Two rails join the front and rear body frames of a spraying drone, one on each side of its tank; 4,000 are needed a year. One part should serve both sides.

Datum in mm: the rail's middle, x along it, y outboard, z up.

- Frames and tank rest on the top at z = 20; the legs' bolts pull up against z = −20.
- Vertical M5 bolts at x = ±106 and ±150, y = 5, in 8 mm sleeves that enter from above. M4 screws from above at x = ±128, y = 5.
- Arm clips on the outboard face, y = 15: M4 screws at x = ±117, z = ±9.
- An 8 mm hose and several 5 mm leads run along inside. They enter at one end and leave inboard between |x| = 112 and 144.
- Room: y from −15.3, x within ±157.5.
- At peak thrust each end is bent with 124 N m.
- Pesticide and hosing.

Stock 6061-T6 box section, 30 × 40 × 3, fills the room and is hollow for the hose and leads. It needs only sawing to 314 mm, milling and drilling, and is anodised against pesticide.

Bending is no problem for the plain section: 124 N m / 3,830 mm³ = 32 MPa. The trouble is the way out for the leads. Over the 44 mm between the M5 bolts the moment becomes 2.8 kN of shear, just where the inboard wall is opened. So the wall is 3 mm, and the window is kept to 38 × 30 with 8 mm corners. I estimate 210 MPa there, against a yield of 240, to be tested.

The bolt holes are 8.1 in the top wall for the sleeves and 5.5 in the bottom, where the sleeves stand. M4 rivet nuts go into 6 mm holes, as a hand can't reach inside. All features repeat about the middle, so the rail turned round fits the other side.

CAD program (CadQuery, mm):

```python
"""Side rail."""

import cadquery as cq

CLEAR = {3: 3.4, 4: 4.5, 5: 5.5, 6: 6.6}  # clearance holes
BODY_Y = 168
RAIL_SLEEVE = (8, 5.6)  # round the bolts, through rail and frame: dowel and compression limiter
RAIL_W, RAIL_H, RAIL_WALL, RAIL_R, RAIL_END, RAIL_BOLT_Y, RAIL_WINDOW = 30, 40, 3, 4, 157, 158, (127, 38, 30, 8)  # stock box section
RAIL_Y = BODY_Y - RAIL_W / 2
CLIP_X = 117
CLIP_SCREW_Z = 9
RIVET_NUT_D = 6
LEG_X = 128
SOCKET_BOLT_X = 22
RAIL_BOLTS = [(LEG_X + s * SOCKET_BOLT_X, RAIL_BOLT_Y) for s in (-1, 1)]
FRAME_SCREW = (LEG_X, RAIL_BOLT_Y)  # holds each corner of a frame on its rail when the leg is off

SIDE_VIEW = "XZ"  # sketches in x and z; the normal is -y
RAIL_HOLES = [(s * x, y - RAIL_Y) for x, y in RAIL_BOLTS for s in (1, -1)]
RAIL_NUTS = [(s * FRAME_SCREW[0], FRAME_SCREW[1] - RAIL_Y) for s in (1, -1)]


def pegs(places, d, length, on="XY"):
    """Round holes, d across, from the middle of the rail outward."""
    return cq.Workplane(on).pushPoints(places).circle(d / 2).extrude(length)


def make_side_rail():
    """Along x about its middle; +y is outboard."""
    at, long, high, r = RAIL_WINDOW
    bore = (
        cq.Workplane("XY")
        .box(2 * RAIL_END, RAIL_W - 2 * RAIL_WALL, RAIL_H - 2 * RAIL_WALL)
        .edges("|X")
        .fillet(RAIL_R - RAIL_WALL)
    )
    rail = (
        cq.Workplane("XY")
        .box(2 * RAIL_END, RAIL_W, RAIL_H)
        .edges("|X")
        .fillet(RAIL_R)
        .cut(bore)
        .cut(pegs(RAIL_HOLES, CLEAR[5], -RAIL_H))
        .cut(pegs(RAIL_HOLES, RAIL_SLEEVE[0] + 0.1, RAIL_H))
        .cut(pegs(RAIL_NUTS, RIVET_NUT_D, RAIL_H))
        .cut(pegs([(s * CLIP_X, t * CLIP_SCREW_Z) for s in (1, -1) for t in (1, -1)], RIVET_NUT_D, -RAIL_W, on=SIDE_VIEW))  # rivet nuts
    )
    for s in (1, -1):
        window = cq.Workplane(SIDE_VIEW).center(s * at, 0).rect(long, high).extrude(RAIL_W).edges("|Y").fillet(r)
        rail = rail.cut(window)  # for leads and hoses
    return rail


result = make_side_rail()
```
